Design the bladed wheel of a side channel blower stage. Two identical ones go in each machine, 6,000 a year. It turns at 2,900 rpm, anticlockwise seen from the front, and must take the full 25 Nm, in air up to about 110 °C.

Measure from the front casing wall. The rear wall is at 42.8 mm. Keep 0.5 mm clear in front, 0.3 behind and 0.4 at the tip, where the casing closes to 165.4 mm radius. Air channels lie on both sides from 124 to 174 mm radius. From each wall a lip 3 mm high stands into the wheel's room, between 116.6 and 119.6 mm radius; run 0.3 mm outside it to throttle leakage. Behind the rear wheel, four screw heads 13 mm across at 74 mm radius stand out from the wall to 36.8 mm.

The shaft is 32 mm, with a round-ended key 10 mm wide and 32 mm long, whose top is 19 mm from the axis. Steel rings of 45 mm outside diameter clamp the hub at 2 and 41 mm. After years in service the wheel must still come off the shaft.

At 165 mm radius the rim runs at 50 m/s, which is easy for aluminium, and 53 curved blades are only affordable as cast. So it is die-cast A380, parted in the middle plane, with the blades 3 mm thick there and drafted both ways.

The blades start radial and curve forward at 80 mm radius. A ridge between them rises to 140 mm radius and splits the air to the two channels. The web sits in the middle, so spin does not dish the rim. Six ribs a side stiffen it.

Width 42, radius 165 and the hub faces 39 mm apart are turned, and so is a 4 mm deep step at 119.9 mm radius that runs around the casing's lips. The keyway is broached, and a lobe keeps the hub's wall thick around it. If the key bears on 22 x 3 mm, 1,560 N gives 24 MPa. Two M6 holes at 45 mm radius take a puller. Each wheel is balanced.

Put on back to front, the wheel fits just as well, but its blades then curve backward and the stage gives less pressure. The two sides are otherwise alike, so an arrow in the direction of rotation, 20 mm long and raised 0.5 mm, is cast on the front of the web at 100 mm radius, opposite the keyway. It must face the front when the wheel goes on the shaft.

The part in build123d (millimetres):

```python
"""Impeller. z = 0 is its middle plane, 21.5 mm behind the front casing wall, and +z points to the rear. Seen from +z it turns clockwise."""

from functools import cache
from math import cos, radians, sin, tan
from build123d import *

WALL, STOCK, DRAFT, FIN_DRAFT, DEEP_DRAFT = 4, 0.6, 2, 0.8, 0.6
TAP_DRILL = {4: 3.3, 5: 4.2, 6: 5, 8: 6.8, 10: 8.5}
IMPELLER_R = 165
IMPELLER_W = 42
BLADES, BLADE_T, BLADE_BEND = 53, 3, 80
RIM_R, RIDGE_R, RIDGE_BLEND, WEB, HUB_R, HUB_BORE = 119, 140, 7, 4.5, 23, 32
HUB_SHIM = (45, HUB_BORE + 0.1, 1.5)  # outside, bore, thickness: one each side of a hub; another pair that makes 3 shifts that impeller alone
HUB_W, HUB_RIBS, HUB_RIB_R, HUB_LOBE, PULLER_R, PULLER_L = IMPELLER_W - 2 * HUB_SHIM[2], 6, 80, 6.5, 45, 12
CHANNEL_IN = 124
LIP_R = 119.6
LIP_H = 3
LIP_GAP = 0.3
COOLER_R = 212
KEY_W = 10
HUB_KEYWAY = 3.3
CUT = Mode.SUBTRACT


def lean(height, angle=DRAFT):
    return abs(height) * tan(radians(angle))


def around(r, angle, z=0):
    return r * cos(radians(angle)), r * sin(radians(angle)), z


def circle_of(r, count, start=0, z=0):
    return [around(r, start + 360 * k / count, z) for k in range(count)]


def outline(points):
    with BuildSketch() as sketch:
        corners = [p[:2] for p in points]
        area = sum(a[0] * b[1] - a[1] * b[0] for a, b in zip(corners, corners[1:] + corners[:1]))
        Polygon(*(corners if area > 0 else corners[::-1]), align=None)
        for u, v, radius in (p for p in points if len(p) == 3):
            fillet(sketch.vertices().sort_by_distance((u, v, 0))[0], radius)
    return sketch.sketch


def revolved(points):
    with BuildPart() as body:
        with BuildSketch(Plane.XZ):
            add(outline(points))
        revolve(axis=Axis.Z)
    return body.part


def ring_section(r0, r1, z0, z1, flare=0):
    return [(r0, z0), (r1, z0), (r1 + flare, z1), (r0, z1)]


def ring(*sizes):
    return revolved(ring_section(*sizes))


def boss(d, root, tip, angle=DRAFT):
    """A drafted boss or core pin, d across at its tip."""
    return revolved([(0, root), (d / 2 + lean(tip - root, angle), root), (d / 2, tip), (0, tip)])


def prism(sketch, plane, height, angle=DRAFT):
    with BuildPart() as body:
        with BuildSketch(plane):
            add(sketch)
        extrude(amount=height)
        if angle:
            draft(body.faces().filter_by(plane, reverse=True), plane, angle)
    return body.part


def oblong(length, width, radius, at=(0, 0)):
    return outline([(at[0] + i * length / 2, at[1] + j * width / 2, radius) for i, j in ((-1, -1), (1, -1), (1, 1), (-1, 1))])


def fin(points, thick, angle=FIN_DRAFT):
    """A radial fin with the outline (r, z), thinning toward +z."""
    low, high = min(p[1] for p in points) - 1, max(p[1] for p in points) + 1
    tip = thick / 2 - lean(high - low, angle)
    with BuildPart() as body:
        with BuildSketch(Plane.XZ):
            add(outline(points))
        extrude(amount=thick, both=True)
        with BuildSketch(Plane.YZ):
            Polygon((-thick / 2, low), (thick / 2, low), (tip, high), (-tip, high), align=None)
        extrude(amount=2 * COOLER_R, both=True, mode=Mode.INTERSECT)
    return body.part


@cache
def impeller_casting():
    h, root = IMPELLER_W / 2 + STOCK, CHANNEL_IN - 1
    edge = BLADE_T / 2 - lean(h, 1.2)
    with BuildPart() as blade:  # radial at its root, curved forward at its tip
        with BuildSketch(Plane.YZ.offset(RIM_R + 2)):
            Polygon((BLADE_T / 2, 0), (edge, h), (-edge, h), (-BLADE_T / 2, 0), (-edge, -h), (edge, -h), align=None)
        revolve(axis=Axis((RIM_R + 2, -BLADE_BEND, 0), (0, 0, -1)), revolution_arc=42)
        add(revolved([(0, -h), (IMPELLER_R + 0.4, -h), (IMPELLER_R + 0.9, 0), (IMPELLER_R + 0.4, h), (0, h)]), mode=Mode.INTERSECT)
    hub, keyway, lobe = HUB_W / 2 + STOCK, HUB_BORE / 2 + HUB_KEYWAY, KEY_W + 2 * HUB_LOBE
    lower, upper = ([(0, side * hub), (HUB_R - 0.4, side * hub), (HUB_R + 0.1, side * WEB / 2, 1), (RIM_R - 0.3, side * WALL / 2, 1), (RIM_R + 0.3, side * h), (root, side * h),
                     (root + 0.4, side * 1.3, RIDGE_BLEND), (RIDGE_R - 0.2, side)] for side in (-1, 1))
    with BuildPart() as ribs:
        with PolarLocations(0, HUB_RIBS, 90):
            add(fin([(HUB_R - 2, 0), (HUB_RIB_R, 0), (HUB_R - 2, hub - 4)], WALL, DRAFT))
        with Locations(*[p[:2] for p in PULLER_HOLES]):
            add(boss(12, 0, PULLER_L / 2))
        add(prism(oblong(lobe - 4, lobe, HUB_LOBE, (keyway - 3, 0)), Plane.XY, hub, 1.2))  # the hub keeps its wall round the keyway
        mirror(about=Plane.XY)
    with BuildPart() as arrow:  # points in the direction of rotation; mirrored to the front of the web, it stands 0.5 proud
        add([prism(outline([(-105, 2), (-95, 2), (-100, 10)]), Plane.XY, WEB / 2 + 0.3), prism(oblong(4, 14, 1, (-100, -3)), Plane.XY, WEB / 2 + 0.3)])
    with BuildPart() as impeller:  # the web lies in the middle, so that the rim stays flat at speed
        add([revolved([*lower, (RIDGE_R, 0), *upper[::-1]]), ribs.part, arrow.part.mirror(Plane.XY)])
        add(boss(HUB_BORE - 1.6, -hub, hub, DEEP_DRAFT), mode=CUT)
        add(prism(oblong(KEY_W - 1, KEY_W - 1, 1.5, (keyway - KEY_W / 2, 0)), Plane.XY.offset(-hub), 2 * hub, DEEP_DRAFT), mode=CUT)
        add([boss(TAP_DRILL[6] - 1, side * z, 0).moved(Pos(x, y)) for x, y, z in PULLER_HOLES for side in (-1, 1)], mode=CUT)
        with PolarLocations(0, BLADES):
            add(blade.part)
    return impeller.part


PULLER_HOLES = circle_of(PULLER_R, 2, 60, PULLER_L / 2)  # M6, through: they also even the pressure on the two sides of the web
IMPELLER_CUTS = [(r0, r1, *sorted((side * z, side * (IMPELLER_W / 2 + 1)))) for side in (-1, 1)
                 for r0, r1, z in ((LIP_R - 5, LIP_R + LIP_GAP, IMPELLER_W / 2 - LIP_H - 1), (0, HUB_R + HUB_LOBE, HUB_W / 2))]

with BuildPart() as impeller:
    add(impeller_casting())
    add([ring(*cut) for cut in IMPELLER_CUTS], mode=CUT)
    with Locations(*PULLER_HOLES):
        Hole(3)
    add(ring(HUB_BORE / 2, IMPELLER_R, -IMPELLER_W / 2, IMPELLER_W / 2), mode=Mode.INTERSECT)
    Box(HUB_BORE / 2 + HUB_KEYWAY, KEY_W, IMPELLER_W, align=(Align.MIN, Align.CENTER, Align.CENTER), mode=CUT)

result = impeller.part
```
